- Keeps cables from chafing where they leave a mower's sheet-metal cover.
- It sits flat against the inside of the cover's 2 mm wall, over a notch that is open at the bottom edge.
- One size for both kinds of notch: 32 mm and 24 mm wide, each 16 mm high, with 5 mm corner radii.
- Through it passes either one 9 mm cable or two of 4.5 mm side by side, with their centre 8.8 mm above the wall's bottom edge.
- The thick cable flexes whenever the wheel frame swings, and everything vibrates.
- The cover is lifted straight up, and the cables stay behind.
- Rain, sun, grass juice; 180 pieces a year.

The cable should touch something soft before it can reach the cut metal. So the opening is smaller than either notch: 22 mm wide and 13.5 mm high, against 24 by 16 at the smallest. The edge stands 1 mm proud at the sides of the narrow notch and 2.5 mm at the top. A 9 mm cable at 8.8 mm height just fits under it.

The opening runs out at the foot, so the guard lifts off its cables with the cover. Outside it is 40 by 19 mm, which leaves 4 mm of contact beside the wide notch and 3 mm above it, enough for a bond to the wall.

I use 2 mm EPDM sheet, because it stands sun and water. At 180 pieces a year a moulded grommet can't pay for its mould, and the flat shape is simply cut by laser. The opening has 4 mm radii, and the outer top corners 6 mm, so that they don't peel.

CAD program (CadQuery, mm):

```python
"""Notch guard. Open at the foot, so that the cover lifts off its cables."""

import cadquery as cq

NOTCH_GUARD, NOTCH_GUARD_OPENING = (40, 19, 2), (22, 13.5)  # rubber behind the cable notches

opening = (
    cq.Workplane("XY")
    .box(NOTCH_GUARD_OPENING[0], 2 * NOTCH_GUARD_OPENING[1], NOTCH_GUARD[2], centered=(True, True, False))
    .edges("|Z")
    .fillet(4)
)

guard = (
    cq.Workplane("XY")
    .box(*NOTCH_GUARD, centered=(True, False, False))
    .edges("|Z")
    .edges(">Y")
    .fillet(6)
    .cut(opening)
)

result = guard
```
